Background: a bought stator and rotor become the traction motor of a pallet carrier inside this part. Places are in mm along the axis from the face that meets the wheel's axle.

Requirements:
- Axle: bore 80.6, which centres the motor; flat flange 128 across.
- Six M5 screws on 105, from 30°, run the whole length and hold the motor to the wheel's carrier.
- Shaft bearing: 32 across, 9 wide, from 0. The shaft passes on into the axle.
- Stator: core 94 across, from 13 to 38, glued in; the end of its winding, 86 across, reaches 42. It has to shed its heat.
- End shield: spigot 93.96 across and 3 long; its face meets this part at 53.
- Cable gland M12 x 1.5 on top, at 45.
- Room: 66 from the axis.
- Rotor and stator must run concentric.
- 200 a year.

Heat and concentricity decide this one. Aluminium 6061 carries the stator's heat outward, and on a lathe the bearing seat and the stator bore share one axis.

The outside is 114 mm. With a 94 mm bore that leaves a 10 mm wall, thick enough for the 5.5 mm holes of the long screws: 2.75 mm remains inside them and 1.75 mm outside. The same wall holds the M12 thread of the gland. But the gland's head is flat and 15 mm across, and on the plain round it stands 0.5 mm clear at its sides and does not seal. So the thread has a spot face 17 mm across and 0.6 mm deep; 9.4 mm of wall remains for the gland's 8 mm of thread. The open end is only 8 mm from the gland's axis, so the spot face runs out over it and leaves no thin lip.

The stator bore runs straight to the open end, so the end shield centres in it too. It stops at 13, where a step down to 88 mm sets the stator's place. The bearing sits in a 32 mm seat in the end wall, against a lip with a 27 mm hole for the shaft. Outside, a spigot of 80.55 mm, 3 mm long, enters the axle. The housing is anodised.

CAD program (FreeCAD, mm):

```python
"""Motor housing. z runs along the axis from the middle of the tyre: the face that meets the axle, 0 in the brief, is at z = 67. The top is at -x."""

import math

import FreeCAD as App
import Part
from FreeCAD import Vector

CHAMFER = 0.5
MOTOR_U = 67
SHIELD_U = 120
MOTOR_D = 114
TIE_PCD = 105
STATOR = (94, 80, 109)
GLAND_U = 112
GLAND_SEAT = (17, 0.6)  # spot face for the gland's flat head: across and deep; it runs out over the open end
MOTOR_HOUSING = ([(80.55, 64, MOTOR_U), (MOTOR_D, MOTOR_U, SHIELD_U)],
                 [(27, 64, MOTOR_U), (32, MOTOR_U, 77), (88, 77, STATOR[1]), (STATOR[0], STATOR[1], SHIELD_U)])
DOWN = Vector(0, 0, -1)
RIGHT = Vector(1, 0, 0)
CLEAR = {3: 3.4, 4: 4.5, 5: 5.5, 6: 6.6, 8: 9, 10: 11, 12: 13.5}


def polar(r, angle):
    return r * math.cos(math.radians(angle)), r * math.sin(math.radians(angle))


def ring_of(d, count, start=0):
    return [polar(d / 2, start + k * 360 / count) for k in range(count)]


def level(z, points):
    return [Vector(x, y, z) for x, y in points]


def drill(part, *groups):
    """Holes in the part. Threads are plain, at the major diameter."""
    for d, spots, along, depth in groups:
        for spot in spots:
            part = part.cut(Part.makeCylinder(d / 2, depth, spot, along))
    return part


def contour(steps, side):
    """(radius, z) along stepped diameters, with a lead-in on each edge. side: 1 outside, -1 in a bore."""
    points = []
    for k, (d, z0, z1) in enumerate(steps):
        for z, other, into in ((z0, k - 1, 1), (z1, k + 1, -1)):
            edge = side * (d - steps[other][0]) > 2.5 * CHAMFER if 0 <= other < len(steps) else True
            points += [(d / 2 - side * CHAMFER, z), (d / 2, z + into * CHAMFER)][::into] if edge else [(d / 2, z)]
    return points


def half_section(piece):
    """Half the section of a turned piece, to revolve about z."""
    outside, inside = piece
    points = [Vector(r, 0, z) for r, z in contour(outside, 1) + contour(inside, -1)[::-1]]
    return Part.Face(Part.makePolygon(points + points[:1]))


TIE_BOLTS = ring_of(TIE_PCD, 6, 30)
# across, spots, along, depth
MOTOR_HOUSING_HOLES = {"ties": (CLEAR[5], level(SHIELD_U, TIE_BOLTS), DOWN, SHIELD_U - MOTOR_U),
                       "gland seat": (GLAND_SEAT[0], [Vector(-MOTOR_D / 2 - 1, 0, GLAND_U)], RIGHT, GLAND_SEAT[1] + 1),  # cut from 1 above the round
                       "gland": (12, [Vector(-MOTOR_D / 2, 0, GLAND_U)], RIGHT, 11)}


def make_motor_housing():
    housing = half_section(MOTOR_HOUSING).revolve(Vector(0, 0, 0), Vector(0, 0, 1), 360)
    return drill(housing, *MOTOR_HOUSING_HOLES.values())


result = make_motor_housing()
Part.show(result)
```
